- A hidden strut under the middle of a wardrobe. It carries the wall between the drawers down to the floor, and stops the front plinth bending when kicked.
- Datum: on the plinth's rear face, at the centreline and the level of the glides' upper faces; y back, z up, mm.
- Plinth's rear face at y 0; rear rail's front face at y 421. Each carries, on the centreline, a cam bolt at z 62 and an 8 mm dowel at z 30 that stands out 19. The cam's centre is 34 from the face.
- Cams are 15 across and 12 deep, with the bolt 7.5 below their outer face.
- The wardrobe's bottom panel rests at z 92.
- Two nailed glides, 15 across, go under it at y 50 and 371.
- Loads: 250 N down, 100 N along y.
- Built by the customer with a screwdriver and a hammer. 15,000 a year.

A plain strip of 15 mm MDF, 421 mm long and 92 mm high, fills the space between the two rails and reaches up to the bottom panel. Standing on edge, it takes the 250 N straight down into its glides. Each glide's 15 mm disc then presses at 125 N / 177 mm² = 0.7 N/mm². The kick runs along its length, where it is stiffest.

The thickness suits both fittings: it matches the glide's width, and a 12 mm cam pocket leaves 3 mm of board. Both pockets are on the same face, so the customer locks both ends without turning the frame over. Each end also has an 8 mm bolt bore and a dowel hole 19 mm deep.

No edge is seen, so none is banded. The strip is sawn to length and bored.

The model, in CadQuery:

```python
"""Base support. Stands on two glides under the drawer divider, and braces the middle of the plinth."""

import cadquery as cq

DEPTH = 498
T = 15
THIN = 3  # backs and drawer bottoms
PLINTH_H, PLINTH_Y = 92, 41
REAR_Y = DEPTH - THIN
CROSS_RAIL_T = 18  # thickness of a post that stands above the rear rail; the rail itself is T thick
BASE_RAIL_Y = REAR_Y - CROSS_RAIL_T  # the rear rail's front face, in line with the post's
SUPPORT_L = BASE_RAIL_Y - PLINTH_Y - T
PITCH = 32
POCKET, DOWEL, DOWEL_IN = 12, 8, 11
CAM_D, CAM_BACK, BOLT_BORE = 15, 34, 8  # standard 15 mm cam at 34 from the edge, with an 8 mm bore for its bolt
DOWEL_L = 30

BOLT_Z = (PLINTH_H + PITCH) / 2
DOWEL_Z = (PLINTH_H - PITCH) / 2

# The board, with a cam pocket near each end
support = (
    cq.Workplane("XY")
    .box(T, SUPPORT_L, PLINTH_H, centered=(True, False, False))
    .faces(">X")
    .workplane(origin=(0, 0, BOLT_Z))
    .pushPoints([(CAM_BACK, 0), (SUPPORT_L - CAM_BACK, 0)])
    .hole(CAM_D, POCKET)
)

# A bolt bore and a dowel hole in each end
for end in ("<Y", ">Y"):
    support = (
        support.faces(end)
        .workplane(origin=(0, 0, BOLT_Z))
        .hole(BOLT_BORE, CAM_BACK)
        .faces(end)
        .workplane(origin=(0, 0, DOWEL_Z))
        .hole(DOWEL, DOWEL_L - DOWEL_IN)
    )

result = support
```
